The last motor of a robot sits inside its wrist and carries the reducer's input gear on its own shaft, so the two must be in line. Design what joins them. Zero is the motor's flange, forward positive.

Motor: 50 mm pilot, 5 mm high, with a 1.5 mm O-ring round its foot; four M5 screws on 70 mm at 45°.

Reducer: 147 mm flange with its rear face at 34 mm; 106 mm spigot reaching back to 20 mm, O-ring at 27 mm. Inside the spigot turns a 94 mm carrier, which reaches back to 16 mm. Twelve M5 screws on 135 mm, first at 15°, pass back through its flange into the wrist.

Wrist: front face at 28 mm, with an O-ring round a 114 mm bore that runs back to 7 mm; behind that, 92 mm is free. Grease arrives through the bore's wall at 17 mm, at 9 o'clock seen from the front, and must reach the reducer but not the motor's room.

The joint's peak is 360 N m. 400 a year.

Alignment comes first. The 50 mm motor pilot and the 106 mm reducer bore are cut in one chucking, from 6061-T6 bar. The wrist's bore need not locate anything finely, so the adapter slides into it with 0.1 mm of play.

A 6 mm flange lies between reducer and wrist, and the twelve M5 screws clamp all three. At 360 N m they share 360 / 0.0675 = 5.3 kN, about 440 N each.

The reducer bore is 20 mm deep, 6 mm more than the spigot needs: the carrier reaches 4 mm further back, and turns 2 mm clear of the floor. Behind the bore a 14 mm floor takes blind M5 threads for the motor, so they cannot leak. A recess round the pilot holds the motor's O-ring.

Grease enters through a 4 mm radial hole at 17 mm. The wrist's O-ring seals ahead of it, and one in a groove at 12 mm seals behind. That groove lies beside the solid floor, because the wall round the bore is only 4 mm thick. The rear end narrows to 84 mm.

The part in build123d (millimetres):

```python
"""J6 motor adapter."""

import math
from typing import NamedTuple
from build123d import *

STOCK = 3
LEAD = 0.8  # lead-in chamfer of seats
RING_LEAD_ANGLE = 30
FINE_CORD, GLAND_WIDTH, GLAND_DEPTH, GLAND_LEAD = 1.5, 2.1, 1.15, 0.3  # face O-rings: squeezed 23%, in a recess filled to 73%
PITCH = {3: 0.5, 4: 0.7, 5: 0.8, 6: 1, 8: 1.25, 10: 1.5, 12: 1.75, 16: 2, 20: 2.5}
TAP_DRILL = {3: 2.5, 4: 3.3, 5: 4.2, 6: 5, 8: 6.8, 10: 8.5, 12: 10.2, 16: 14, 20: 17.5}
CLEAR = {3: 3.4, 4: 4.5, 5: 5.5, 6: 6.6, 8: 9, 10: 11, 12: 13.5, 16: 17.5}
SINK = {4: 8, 5: 9.5, 6: 11, 8: 14, 10: 17, 12: 20, 16: 26}  # counterbores and spot faces
DRILL_POINT = 118


def up(z, x=0, y=0):
    return Plane((x, y, z), (1, 0, 0), (0, 0, 1))


def down(z, x=0, y=0):
    return Plane((x, y, z), (1, 0, 0), (0, 0, -1))


def front(x, y=0, z=0):
    return Plane((x, y, z), (0, 1, 0), (1, 0, 0))


def polar(radius, angle, centre=(0, 0)):
    return centre[0] + radius * math.cos(math.radians(angle)), centre[1] + radius * math.sin(math.radians(angle))


def outward(axis, radius, angle, along):
    """A plane that faces away from the x, y or z axis; the angle runs from the first of the two other axes to the second."""
    place, normal = list(polar(radius, angle)), list(polar(1, angle))
    place.insert("xyz".index(axis), along)
    normal.insert("xyz".index(axis), 0)
    return Plane(tuple(place), z_dir=tuple(normal))


def circle_of(diameter, count, start=0.0):
    return [polar(diameter / 2, start + 360 * k / count) for k in range(count)]


def outline(*points):
    """A closed sketch through corners (u, v), or (u, v, radius) where they are rounded."""
    area = sum(a[0] * b[1] - b[0] * a[1] for a, b in zip(points, points[1:] + points[:1]))
    with BuildSketch() as sketch:
        Polygon(*[p[:2] for p in points][::1 if area > 0 else -1], align=None)
        for p in points:
            if len(p) > 2:
                fillet(sketch.vertices().sort_by_distance((*p[:2], 0))[0], p[2])
    return sketch.sketch


def oblong(width, height, radius=0, centre=(0, 0), angle=0):
    with BuildSketch() as sketch, Locations(centre):
        RectangleRounded(width, height, radius, angle) if radius else Rectangle(width, height, angle)
    return sketch.sketch


def turned(plane, profile, mode=Mode.ADD):
    """Revolves a profile of (radius, height) corners, or a sketch, about the plane's normal."""
    sketch = profile if isinstance(profile, Sketch) else outline(*profile)
    revolve(Plane(plane.origin, plane.x_dir, -plane.y_dir).location * sketch, Axis(plane.origin, plane.z_dir), mode=mode)


def lead_length(rise, angle=RING_LEAD_ANGLE):
    return rise / math.tan(math.radians(angle))


class Holes(NamedTuple):
    """A pattern of drilled holes on a plane; tapped to thread_depth, reamed, or counterbored to sink_depth. A drafted face may stand proud of the plane."""
    plane: Plane
    at: list
    d: float
    depth: float
    thread: int = 0
    thread_depth: float = 0
    sink: float = 0
    sink_depth: float = 0
    ream: bool = False
    proud: float = 0

    def places(self, lift=0.0):
        return [self.plane.location * Pos(u, v, lift) for u, v in self.at]

    def cutters(self):
        r = self.d / 2
        if self.thread:
            mouth = [(0, self.proud), (self.thread / 2, self.proud), (self.thread / 2, -self.thread_depth), (r, -self.thread_depth)]
        elif self.sink:
            mouth = [(0, STOCK), (self.sink / 2, STOCK), (self.sink / 2, -self.sink_depth), (r, -self.sink_depth)]
        else:
            mouth = [(0, 0), (r, 0)]
        with BuildPart() as drill:
            turned(Plane.XY, [*mouth, (r, -self.depth), (0, -self.depth - r / math.tan(math.radians(DRILL_POINT / 2)))])
        return [place * drill.part for place in self.places()]

    def threads(self):
        return [{"male": False, "d": self.thread, "pitch": PITCH[self.thread], "from": list(a.position), "to": list(b.position)} for a, b in zip(self.places(), self.places(-self.thread_depth))]


def tapped(plane, at, size, depth):
    return Holes(plane, at, TAP_DRILL[size], depth + math.ceil(2.5 * PITCH[size]), size, depth)


def cleared(plane, at, size, wall, sunk=0):
    return Holes(plane, at, CLEAR[size], wall + 1, sink=SINK[size] if sunk else 0, sink_depth=sunk)


def machine(*features):
    add([cutter for feature in features for cutter in feature.cutters()], mode=Mode.SUBTRACT)


class Motor(NamedTuple):
    """AC servo motor with a 24 V spring brake and an absolute encoder; its flange is z = 0 and its shaft points to +z."""
    name: str
    frame: float
    length: float
    flange: float
    pilot: float
    pcd: float
    screw: int
    shaft: float
    shaft_length: float
    key: float
    end_screw: int
    grams: int

    @property
    def bolts(self):
        return circle_of(self.pcd, 4, 45)

    @property
    def land(self):
        """The diameter of the nose with which a hub stands on the shaft's shoulder."""
        return self.shaft + 2 * HUB_LAND


MOTOR_60 = Motor("AC servo motor 60 frame 380 V 600 W 1.9 N m, 6000 rpm at most, with long spigot, shaft seal, holding brake, absolute encoder and PTC thermal protector", 60, 140, 6, 50, 70, 5, 14, 30, 5, 5, 2200)
HUB_LAND = 2


class Reducer(NamedTuple):
    """Cycloidal reducer with its own main bearings and output seal. Depths count from the carrier's face, z = 0, toward -z."""
    name: str
    carrier: float
    length: float
    case: float
    case_span: tuple
    flange: float
    flange_span: tuple
    bore: float
    case_screw: int
    case_bolts: list
    output_screw: int
    output_bolts: list
    dowel: int
    dowel_at: tuple
    way_at: tuple
    through_bolts: bool
    cord: float
    grams: tuple

    @property
    def case_sink(self):
        """The flanges have plain through holes; only J1's and J6's, which have the metal for it, hide their screws' heads."""
        return self.case_screw + 1 if self in (J1_REDUCER, J6_REDUCER) else 0

    @property
    def ring_depth(self):
        """Where the O-ring lies: on the spigot that sits in the grease room's wall, which is the front one on J4."""
        end = 0 if self is J4_REDUCER else 1
        return (self.flange_span[end] + self.case_span[end]) / 2

    @property
    def way(self):
        return 4.5 if self.through_bolts else 8

    @property
    def way_angle(self):
        return math.degrees(math.atan2(self.way_at[1], self.way_at[0]))

    @property
    def carrier_ring(self):
        """Cord and depth of the O-ring on the carrier's pilot."""
        return (FINE_CORD, 2.2) if self.through_bolts else (self.cord, 6)


J1_REDUCER = Reducer("hollow cycloidal reducer 200C, 1960 N m, 1:34.86", 260, 125, 290, (25, 121), 347, (25, 106), 82, 12, circle_of(318, 12, 15), 16, circle_of(200, 12, 15), 12, (100, 0), (0, -112), False, 3, (22000, 28000, 2000))
J4_REDUCER = Reducer("hollow-shaft cycloidal reducer size 170, single stage, bore 42, 420 N m, tilting moment 2000 N m, 1:69", 118, 77, 145, (25, 76), 170, (47, 73), 56, 6, circle_of(158, 16, 11.25),
                     8, circle_of(96, 12, 15), 6, (48, 0), (-36, 0), True, 2, (3000, 5200, 800))
J5_REDUCER = Reducer("cycloidal reducer size 140 with keyed input shaft, 245 N m, 1:81", 94, 56, 106, (8, 52), 140, (22, 38), 24, 5, circle_of(127, 12, 15), 8, circle_of(72, 9, 20),
                     8, (36, 0), polar(21, -120), True, 2, (1250, 2400, 150))
J6_REDUCER = J5_REDUCER._replace(name="cycloidal reducer size 147 with input gear, 245 N m, 1:81", flange=147, case_bolts=circle_of(135, 12, 15), way_at=polar(21, 80))
NOSE_END = 116
J6_FACE, J6_MOTOR_X, ADAPTER_D = front(160), 88, (148, 114, 84)
J6_INLET_X = 105


def chamfered(*points):
    """A profile whose corners (radius, height, size) are chamfered."""
    out = []
    for before, p, after in zip(points[-1:] + points[:-1], points, points[1:] + points[:1]):
        out += [tuple(Vector(p[:2]) + (Vector(q[:2]) - Vector(p[:2])).normalized() * p[2])[:2] for q in (before, after)] if len(p) > 2 else [p]
    return out


ADAPTER_TOP, ADAPTER_SEAT, ADAPTER_PLAY = J6_FACE.origin.X - J6_REDUCER.flange_span[1] - J6_MOTOR_X, NOSE_END - J6_MOTOR_X, 0.1
ADAPTER_OUTSIDE = chamfered((0, 0), (ADAPTER_D[2] / 2, 0, 0.6), (ADAPTER_D[2] / 2, 8), ((ADAPTER_D[1] - ADAPTER_PLAY) / 2, 8, 0.8), ((ADAPTER_D[1] - ADAPTER_PLAY) / 2, ADAPTER_SEAT), (ADAPTER_D[0] / 2, ADAPTER_SEAT, 0.5), (ADAPTER_D[0] / 2, ADAPTER_TOP, 0.5), (0, ADAPTER_TOP))[1:-1]
ADAPTER_INSIDE = [(J6_REDUCER.case / 2 + LEAD, ADAPTER_TOP), (J6_REDUCER.case / 2, ADAPTER_TOP - lead_length(LEAD)), (J6_REDUCER.case / 2, 14), (MOTOR_60.pilot / 2, 14)]
ADAPTER_MOUTH = chamfered((MOTOR_60.pilot / 2, 14), (MOTOR_60.pilot / 2, GLAND_DEPTH, GLAND_LEAD), (MOTOR_60.pilot / 2 + GLAND_WIDTH, GLAND_DEPTH), (MOTOR_60.pilot / 2 + GLAND_WIDTH, 0))[1:]  # takes the motor's O-ring
ADAPTER_BOLTS = cleared(up(ADAPTER_TOP), J6_REDUCER.case_bolts, 5, ADAPTER_TOP - ADAPTER_SEAT)
J6_MOTOR_HOLES = tapped(down(0), MOTOR_60.bolts, 5, 8)
ADAPTER_RING_Z, ADAPTER_RING_R = 12, ADAPTER_D[1] / 2 - GLAND_DEPTH
ADAPTER_PORT = Holes(outward("z", ADAPTER_D[1] / 2, 180, J6_INLET_X - J6_MOTOR_X), [(0, 0)], 4, 6)

with BuildPart() as part:
    turned(Plane.XY, ADAPTER_OUTSIDE + ADAPTER_INSIDE + ADAPTER_MOUTH)
    turned(Plane.XY, oblong(2, GLAND_WIDTH, 0, (ADAPTER_RING_R + 1, ADAPTER_RING_Z)), Mode.SUBTRACT)
    machine(ADAPTER_BOLTS, J6_MOTOR_HOLES, ADAPTER_PORT)

result = part.part
```
